Two fingers turn this to set a burette dripping. It sits on a steel screw, and also limits how far the screw goes in. Lengths are from the screw's tip.

- Screw: M5 thread up to 16.6 mm; then a knurled shank, 4.5 mm across, up to 24 mm; then a head, 6.5 mm across, up to 26 mm.
- The crossbar that carries the screw has its outer face 11.5 mm from the tip when the valve is shut. The knob must land on it after 4.1 mm of travel.
- Torque up to 30 N mm, with wet or gloved fingers.
- The screw also folds away beside a hose; within 28 mm across, the knob clears it.
- Never works loose, as it would change the dose.
- Dilute acid, alkali and ethanol on the outside. Yearly need: 5,000.

Anything pushed or glued on could creep loose, so the knob is moulded in PP straight over the screw. The knurl keys it against turning, and the buried head holds it lengthwise.

The stop is a collar, 7 mm across, whose face lies 11.5 + 4.1 = 15.6 mm from the tip. It covers the last 1 mm of thread, so no plain shank can reach the crossbar. A hub of 9.5 mm follows and sets the disc 9 mm off the collar's face, which leaves room for fingertips behind it.

The disc is 20 mm across and 4.5 mm thick. At that size 30 N mm needs only 3 N at the rim, and it stays well inside the 28 mm that clears the hose. Both its edges are rounded to 1.6 mm. The outer face closes over the screw's head with 2.6 mm of plastic.

The model, in CadQuery:

```python
"""Knob. In the spindle's coordinates."""

import cadquery as cq

BUTTON_FACE = -29.5
YOKE_FRONT = -41.5
SCREW_D = 5
SCREW_GAP = 0.5
KNOB_D, KNOB_T, HUB_D, HUB_L, COLLAR_D, COLLAR_L = 20, 4.5, 9.5, 6.5, 7, 2.5
DISH_D, DISH_DEPTH = 13, 0.5
SPINDLE_L, BLANK_D, SPINDLE_HEAD_D, SPINDLE_HEAD_H = 26, 4.5, 6.5, 2
SCREW_STROKE = 3.6  # the flow is full long before the collar lands
SCREW_TRAVEL = SCREW_GAP + SCREW_STROKE
SCREW_TIP = BUTTON_FACE - SCREW_GAP
KNOB_Z = SCREW_TIP - YOKE_FRONT + SCREW_TRAVEL  # from the spindle's tip to the collar


def outline(points):
    """A closed sketch through (x, y) corners; a third number rounds that corner."""
    corners = [p[:2] for p in points]
    sketch = cq.Sketch().polygon(corners + corners[:1])
    for x, y, radius in (p for p in points if len(p) == 3):
        sketch.reset().vertices(cq.selectors.NearestToPointSelector((x, y, 0))).fillet(radius)
    return sketch.reset()


def make_spindle():
    """From its tip along z: M5 thread, then a knurled shank and a head, which lie in the knob."""
    # its rolled knurl is drawn plain
    thread, blank, head, neck = SCREW_D / 2, BLANK_D / 2, SPINDLE_HEAD_D / 2, SPINDLE_L - SPINDLE_HEAD_H
    profile = outline([(0, 0), (1.2, 0), (thread, 1.2), (thread, KNOB_Z + 1), (blank, KNOB_Z + 1), (blank, neck),
                       (head, neck), (head, SPINDLE_L, 0.5), (0, SPINDLE_L)])
    return cq.Workplane("XZ").placeSketch(profile).revolve(360, (0, 0, 0), (0, 1, 0))


hub, disc = KNOB_Z + COLLAR_L, KNOB_Z + COLLAR_L + HUB_L
face = disc + KNOB_T
profile = outline([(0, KNOB_Z), (COLLAR_D / 2, KNOB_Z), (COLLAR_D / 2 + 0.1, hub), (HUB_D / 2, hub, 0.6), (HUB_D / 2 + 0.1, disc, 0.8),
                   (KNOB_D / 2 - 0.1, disc, 1.6), (KNOB_D / 2, disc + KNOB_T / 2), (KNOB_D / 2 - 0.1, face, 1.6), (DISH_D / 2 + DISH_DEPTH, face),
                   (DISH_D / 2, face - DISH_DEPTH), (0, face - DISH_DEPTH)])
knob = (
    cq.Workplane("XZ")
    .placeSketch(profile)
    .revolve(360, (0, 0, 0), (0, 1, 0))
    .cut(make_spindle())
)

result = knob
```
